- This double gear turns on a 1.5 mm pin that rises from a boss over a servo's motor. Datum: the boss's top, z 0, where the gear rests.
- The boss is 4.2 mm across down to z −1.6 and 6.5 mm below that. A stop lies overhead at z 6.6.
- Driven at about 3,130 rpm by a pinion 9.5 mm away: 11 teeth, module 0.3, 20°, shift +0.35, z −3.5 to −1.2. That pinion's own wheel, 16.1 mm across, turns directly below z −3.5.
- It must run at about 660 rpm and drive a wheel at about 180: 37 teeth, module 0.4, shift −0.1, 9.5 mm away, z 3.45 to 6.25.
- Between the two meshes a neighbour leaves 5.8 mm radius.
- Stall load: 38 N·mm, with 19 N on the upper teeth.
- Greased, indoors. 200,000 a year.

The driving pinion lies below the top of the boss, so the wheel has to hang around the boss while the bore stays above it. A bell-shaped hub joins them: 9.4 mm outside, 7.2 mm inside, with a roof 1.2 mm thick that rests on the boss. It clears the boss by about 0.3 mm.

The lower wheel has 52 teeth and a 1.6 mm face. The upper pinion has 10 teeth at module 0.4, shifted +0.33 to thicken their roots, and is 3.35 mm long to overhang its partner. Because the wheel hangs below its support, the 1.55 mm bore runs the full 6.45 mm from roof to top to limit tilt.

Acetal is injection moulded, with both sets of teeth and the bore in the same half. The neighbouring wheel sweeps only 0.35 mm below, so the gate's pip is sunk in a well 0.5 mm deep.

CAD program (FreeCAD, mm):

```python
"""Second gear. Here z 0 is the lower wheel's underside, 3.15 below the boss's top."""

import math
import FreeCAD as App
import Part
from FreeCAD import Vector

STEEP_DRAFT = 2  # short walls and bosses
COVE = 0.4  # round in the inside corners
BORE_LEAD_IN = 0.2
FIRST_WHEEL = (0.3, 52, -0.2)
SECOND_WHEEL = FIRST_WHEEL
SECOND_PINION = (0.4, 10, 0.33)
PRESSURE_ANGLE, ADDENDUM, DEDENDUM, THINNING, ROOT_ROUND = 20, 1, 1.25, 0.08, 0.4  # the last four in modules
FIRST_FACE, SECOND_FACE, THIRD_FACE, OUTPUT_FACE = 1.2, 1.6, 2.8, 4.3  # a stall bends the roots to 32 MPa, 52 with their notch; acetal yields at 65
GEAR_BORE = 1.55  # moulded on ground core pins
THRUST = 0.2
BELL_D, BELL_BORE, BELL_ROOF = 9.4, 7.2, 1.2  # the second gear's raised hub
PIP_ROOM, WELL_D, WELL_X = 0.5, 2, 5.1  # depth, width and place of the well for the gate's pip
WHEEL_GAP = 0.35
FIRST_H = THRUST + FIRST_FACE + SECOND_FACE + 2 * WHEEL_GAP
THIRD_PINION_H = OUTPUT_FACE + WHEEL_GAP
THIRD_H = THIRD_PINION_H + THIRD_FACE + THRUST
DECK_Z = 22.9
PAD_H = 0.2
FIRST_Z = DECK_Z + PAD_H
THIRD_Z = FIRST_Z + FIRST_H
SECOND_Z = FIRST_Z + THRUST + FIRST_FACE + WHEEL_GAP
SECOND_H = THIRD_Z + THIRD_H - SECOND_Z
TOWER_TOP = 28
BELL_DEPTH = TOWER_TOP - SECOND_Z
BELL_H = BELL_DEPTH + BELL_ROOF


def lean(height, angle):
    return height * math.tan(math.radians(angle))


def tip_radius(teeth):
    module, count, shift = teeth
    return module * (count / 2 + shift + ADDENDUM)


def polar(radius, degrees, z):
    return Vector(radius * math.cos(math.radians(degrees)), radius * math.sin(math.radians(degrees)), z)


def drafted(radius, z, height, angle, rounding):
    """A round boss or room, its wall leaning in by the angle and its upper edge rounded."""
    solid = Part.makeCone(radius, radius - lean(height, angle), height, Vector(0, 0, z))
    rim = [e for e in solid.Edges if abs(e.CenterOfMass.z - z - height) < 0.01]
    return solid.makeFillet(rounding, rim)


def gear_outline(teeth, z, tooth_at=None, gap_at=None):
    """Involute teeth with round roots, a tooth or a gap centred on the given angle."""
    module, count, shift = teeth
    alpha = math.radians(PRESSURE_ANGLE)
    base, tip, root = module * count / 2 * math.cos(alpha), tip_radius(teeth), module * (count / 2 + shift - DEDENDUM)
    involute = lambda angle: math.tan(angle) - angle
    half = lambda r: math.degrees((math.pi / 2 + 2 * shift * math.tan(alpha) - THINNING) / count + involute(alpha) - involute(math.acos(min(base / r, 1))))
    foot, pitch = max(root + ROOT_ROUND * module, base), 360 / count
    middle = (foot + tip) / 2
    first = tooth_at if gap_at is None else gap_at + pitch / 2
    edges = []
    for k in range(count):
        at = first + k * pitch
        rise = [polar(r, at - half(r), z) for r in (foot, middle, tip)]
        fall = [polar(r, at + half(r), z) for r in (tip, middle, foot)]
        edges += [
            Part.Arc(*rise).toShape(),
            Part.LineSegment(rise[-1], fall[0]).toShape(),
            Part.Arc(*fall).toShape(),
            Part.Arc(fall[-1], polar(root, at + pitch / 2, z), polar(foot, at + pitch - half(foot), z)).toShape(),
        ]
    return Part.Face(Part.Wire(edges))


neck_r, pinion_z = tip_radius(SECOND_PINION) + 0.1, THIRD_Z + OUTPUT_FACE - SECOND_Z

wheel = gear_outline(SECOND_WHEEL, 0, gap_at=90).extrude(Vector(0, 0, SECOND_FACE))
bell = drafted(BELL_D / 2, SECOND_FACE, BELL_H - SECOND_FACE, STEEP_DRAFT, 3 * COVE)
neck = Part.makeCone(neck_r + lean(pinion_z - BELL_H, STEEP_DRAFT), neck_r, pinion_z - BELL_H, Vector(0, 0, BELL_H))
pinion = gear_outline(SECOND_PINION, pinion_z, tooth_at=90).extrude(Vector(0, 0, SECOND_H - pinion_z))
gear = wheel.fuse(bell).fuse(neck).fuse(pinion).removeSplitter()

room = drafted(BELL_BORE / 2, 0, BELL_DEPTH, STEEP_DRAFT, COVE)
bore = Part.makeCylinder(GEAR_BORE / 2, SECOND_H - BELL_DEPTH, Vector(0, 0, BELL_DEPTH))
lead_in = Part.makeCone(GEAR_BORE / 2 + BORE_LEAD_IN, GEAR_BORE / 2, BORE_LEAD_IN, Vector(0, 0, BELL_DEPTH))
well = Part.makeCone(WELL_D / 2, WELL_D / 2 - lean(PIP_ROOM, 10), PIP_ROOM, Vector(WELL_X, 0, 0))
gear = gear.cut(room).cut(bore).cut(lead_in).cut(well)

result = gear.removeSplitter()
Part.show(result)
```
